The owner opens this cover by hand to lift out a pool cleaner's filter cartridge, and should see through it whether the filter is full. Take the hinge axis as datum. Two 2.5 mm pins lie on it, in ears whose inner faces are 120.6 mm apart. Inward from each ear, the hull is hollowed round the axis, 6 mm in diameter and 14.6 mm long. The opening runs to 87 mm ahead, 262 mm wide near the hinge and 230 mm at the far end. On the centre line, the hull's crowned skin falls from 2 to 17 mm below the axis.

Two fixed ledges, 42 mm either side of centre, offer an edge 82.8 mm ahead with its underside 30.4 mm below the axis. The cartridge's gaskets push up with about 20 N, through two grips on the centre line: one 80 mm wide, 7 to 9.5 mm ahead, which ends 0.2 mm above the skin, and one 52 mm wide, 72 to 74.5 mm ahead, which ends 17.6 mm below the axis. It should open with some 25 N, swing over by nearly 180°, and let air out as the machine sinks. Sun, chlorine, 20,000 a year.

Clear, tough and able to flex: that points to polycarbonate, injection moulded. It must be a UV-stabilised grade, as plain PC yellows and turns brittle in the sun. The 2.5 mm shell follows the hull's crown and lies on its skin.

Knuckles at both sides have 2.7 mm bores for the 2.5 mm pins. At the far side a lip reaches over a trough, with room for fingertips 49 mm wide and 11 mm high. A 2.5 mm hole near the hinge lets air out.

Two latches hook under the ledges, each 7 mm wide, 2.5 mm thick and 15 mm from root to barb. They overlap the ledge by 0.8 mm. As the barbs lie 31 mm below the axis, the lid's swing carries them another 0.4 mm under it before they let go, so opening strains them by 1.5 × 2.5 × 1.2 / 15² = 2.0 %. PC bears that many times; the usual limit for frequent bending is about 2.4 %. But they are too stiff. At the end of the barbs' slope each is bent by 1.0 mm, which takes 2,300 × 7 × 2.5³ × 1.0 / (4 × 15³) = 19 N. The slope runs 1.1 mm out on 0.85 mm of height and turns this into a pull of 24 N, or 48 N for both, even without friction. On the lip, 65 mm ahead, that is 48 × 83 / 65 = 61 N, less 13 N with which the gaskets help: about 50 N, twice what is wanted. The latches must be made 2 mm thick, by taking 0.5 mm off the side away from the barb. By estimate they then hold 25 N, over twice the 10 N with which the gaskets pull on them, and let go at about 19 N on the lip plus friction; this is to be tested. The barbs slope, so a pull on the lip cams them free.

The model, in build123d:

```python
"""Lid, drawn in the cleaner's frame: x along the hinge, y ahead, z up. The hinge axis lies at y = 100.8, z = 209.2."""

import math
from bisect import bisect
from functools import cache
from itertools import accumulate
from build123d import *

DRAFT = 0.6  # degrees; deep walls, bosses and bores lean by it
SHUT_OFF = 3  # degrees; where a mould's halves pass each other, the faces beside them lean by it
SEAM = 0.3  # gap between hull pieces
PIN_D = 2.5
HULL = [(0, 173, 6, 166, 214, 3.4, 5), (50, 172, 12, 165, 212, 3.4, 5), (97, 170, 28, 162, 208, 3.4, 4.8), (152, 165, 48, 154, 199, 3.2, 4.2),
        (190, 157, 58, 144, 192, 3.1, 3.9), (219, 142, 68, 135, 186, 3.1, 4)]
TOP_VENT = 2.5
LID_VENT_Y = 113
LID, LID_T = [(-143, 104.5), (143, 104.5), (128, 192.5), (-128, 192.5)], 2.5
LIP_X, LIP_Y, LIP_Z, LIP_T = 27, (150, 166), 207, 2  # finger lip, from its root to its edge
TROUGH_Z, TROUGH_END = 194.2, 187.5  # the trough that leads the fingertips under it
HINGE_Y, HINGE_Z, HINGE_X, KNUCKLE, KNUCKLE_L = 100.8, 209.2, 60, 5.4, 14
LATCH_X, LATCH_Y, LATCH_Z = (-42, 42), 183.3, (174.3, 179, 194)  # tip, barb and root
LATCH_W = 7
LATCH_T = 2.5
LATCH_BARB = 1.1
LATCH_RAMP = 0.85
X = Vector(1, 0, 0)
Z = Vector(0, 0, 1)
BOTH = (-1, 1)
CUT, KEEP = Mode.SUBTRACT, Mode.INTERSECT


def tan(degrees):
    return math.tan(math.radians(degrees))


def peg(at, way, d, length, draft=DRAFT):
    """A round boss or hole of diameter d at its start, which narrows along way by the draft."""
    plane = Plane(origin=at, z_dir=way)
    return Solid.make_cone(d / 2, d / 2 - length * tan(draft), length, plane) if draft else Solid.make_cylinder(d / 2, length, plane)


def outline(points, r=0):
    face = Face(Wire.make_polygon([Vector(*p) for p in points]))
    face = face if face.normal_at().Z > 0 else Face(Wire.make_polygon([Vector(*p) for p in points[::-1]]))
    return face.fillet_2d(r, face.vertices()) if r else face


def oblong(x0, x1, y0, y1, r=0):
    return outline([(x0, y0), (x1, y0), (x1, y1), (x0, y1)], r)


def disc(d, at=(0, 0)):
    return Face(Wire.make_circle(d / 2, Plane((*at, 0))))


def slab(face, start, end, draft=0, plane=Plane.XY):
    """The face, drawn from start to end along the plane's normal; it narrows on the way by the draft."""
    face = face if face.normal_at().Z * (end - start) > 0 else -face
    face, way = face.moved(Pos(0, 0, start)), Z * (end - start)
    solid = Solid.extrude_taper(face, way, draft) if draft else Solid.extrude(face, way)
    return solid.moved(plane.location)


def across_x(face, start, end, draft=0):
    """A face of (y, z), drawn along x."""
    return slab(face, start, end, draft, Plane.YZ)


def across_y(face, start, end, draft=0):
    """A face of (x, z), drawn along y."""
    return slab(face, -start, -end, draft, Plane.XZ)


def arch(half, high, n, lean, count=20):
    """Half a superellipse over the x axis, from +half to -half; its sides lean in by lean degrees."""
    inward = min(tan(lean) * abs(high), 0.5 * half)
    turns = [k * math.pi / 400 for k in range(401)]
    rise = [abs(math.sin(t)) ** (2 / n) if 0 < k < 400 else 0 for k, t in enumerate(turns)]
    fine = [Vector((half - inward * r) * math.copysign(abs(math.cos(t)) ** (2 / n), math.cos(t)), high * r) for t, r in zip(turns, rise)]
    run = [0, *accumulate((b - a).length for a, b in zip(fine, fine[1:]))]
    spots = [(bisect(run, s := run[-1] * k / count) - 1, s) for k in range(1, count)]
    points = [fine[0], *(fine[i] + (fine[i + 1] - fine[i]) * ((s - run[i]) / (run[i + 1] - run[i])) for i, s in spots), fine[-1]]
    ways = [Vector(-inward, way * high).normalized() * (run[-1] / count) for way in (1, -1)]
    return Edge.make_spline(points, ways, parameters=list(range(count + 1)), scale=False)


def blended(rows, steps, count):
    """Rows at even steps, on curves that pass through the given ones and never overshoot them."""
    rates = [[(v - u) / h for u, v in zip(a, b)] for a, b, h in zip(rows, rows[1:], steps)]
    slopes = [rates[0], *([2 * p * q / (p + q) if p * q > 0 else 0 for p, q in zip(a, b)] for a, b in zip(rates, rates[1:])), rates[-1]]
    out = []
    for i in range(count):
        s, k = i * sum(steps) / (count - 1), 0
        while k < len(steps) - 1 and s > steps[k]:
            s, k = s - steps[k], k + 1
        t, h = s / steps[k], steps[k]
        out.append([(1 + 2 * t) * (1 - t) ** 2 * a + t * (1 - t) ** 2 * h * p + t * t * (3 - 2 * t) * b + t * t * (t - 1) * h * q
                    for a, b, p, q in zip(rows[k], rows[k + 1], slopes[k], slopes[k + 1])])
    return out


def hull_rows():
    rows = [(-r[0], *r[1:]) for r in HULL[:0:-1]] + HULL
    return blended(rows, [b[0] - a[0] for a, b in zip(rows, rows[1:])], 23)


@cache
def hull(wall=0, side=0, past=0):
    """The hull, so far under its skin: whole, or above (1) or below (-1) its widest line, and so far past that line."""
    wires = []
    for y, half, bottom, mid, top, n_top, n_bottom in hull_rows():
        base = mid - side * past
        above, below = arch(half - wall, top - wall - base, n_top, 1.5), arch(half - wall, bottom + wall - base, n_bottom, 1)
        chord = Edge.make_line((wall - half, 0), (half - wall, 0))
        wires.append(Wire({0: [above, below], 1: [above, chord], -1: [below, chord]}[side]).moved(Plane.XZ.offset(-y).location * Pos(0, base)))
    return Solid.make_loft(wires)


def knuckle(foot, x0, x1):
    """A hinge barrel on the given foot, from x0 to x1 on both sides."""
    face = (disc(KNUCKLE, (HINGE_Y, HINGE_Z)) + outline(foot)).face()
    return [across_x(face, s * x0, s * x1, 0) for s in BOTH]


def hinge_bores(start, d, length):
    return [peg((s * start, HINGE_Y, HINGE_Z), -s * X, d, length, 0) for s in BOTH]


def under_lip(out=0):
    """The room for the fingertips, 49 wide and 11 high; it opens forward."""
    half = LIP_X - LID_T + out
    return across_y(oblong(-half, half, TROUGH_Z - out, LIP_Z - LIP_T + 0.3 + out, 1.5), LID[2][1] + 1, LIP_Y[0] + LID_T - out, DRAFT)


with BuildPart() as lid:
    # it lies on the skin instead of in a rebate
    add(slab(outline(LID, 10), 165, 230))
    add(hull(-SEAM - LID_T, 1), mode=KEEP)
    add(hull(-SEAM, 1, 1), mode=CUT)
    # finger lip, the trough under it, and an air vent
    middle = hull(-SEAM - LID_T / 2, 1)
    add([slab(oblong(-LIP_X, LIP_X, *LIP_Y, 3), LIP_Z, TROUGH_Z, -2) - middle,
         slab(oblong(-LIP_X, LIP_X, LIP_Y[0], TROUGH_END, 3), TROUGH_Z - LID_T, LIP_Z, -3) & middle])
    add([under_lip(), peg((0, LID_VENT_Y, TROUGH_Z), Z, TOP_VENT, 20, 0)], mode=CUT)
    # hinge knuckles, and two latches that hold over twice the gaskets' push, but at this thickness let go only at about 50 N on the lip
    add(knuckle([(HINGE_Y, HINGE_Z - 1.2), (HINGE_Y + 6, HINGE_Z - 1.5), (HINGE_Y + 6, HINGE_Z + 0.2), (HINGE_Y, HINGE_Z + 0.9)],
                HINGE_X - KNUCKLE_L, HINGE_X))
    add(hinge_bores(HINGE_X, PIN_D + 0.2, 12), mode=CUT)
    tip, barb, root = LATCH_Z
    half = LATCH_W / 2
    add([slab(oblong(x - half - 0.3, x + half + 0.3, LATCH_Y - 0.2, LATCH_Y + 2.4), root - 4, root + 6, -DRAFT) for x in LATCH_X], mode=CUT)
    latch = outline([(LATCH_Y - LATCH_T - 0.2, root + 1), (LATCH_Y - LATCH_T + 0.2, tip), (LATCH_Y - 0.6, tip),
                     (LATCH_Y + LATCH_BARB, barb - LATCH_RAMP - 0.4), (LATCH_Y + LATCH_BARB, barb - LATCH_RAMP), (LATCH_Y, barb),
                     (LATCH_Y - 0.2, root + 1)])
    add([across_x(latch, x - LATCH_W, x + LATCH_W) & slab(oblong(x - half, x + half, 150, 200), root + 2, tip - 1, SHUT_OFF) for x in LATCH_X])

result = lid.part
```
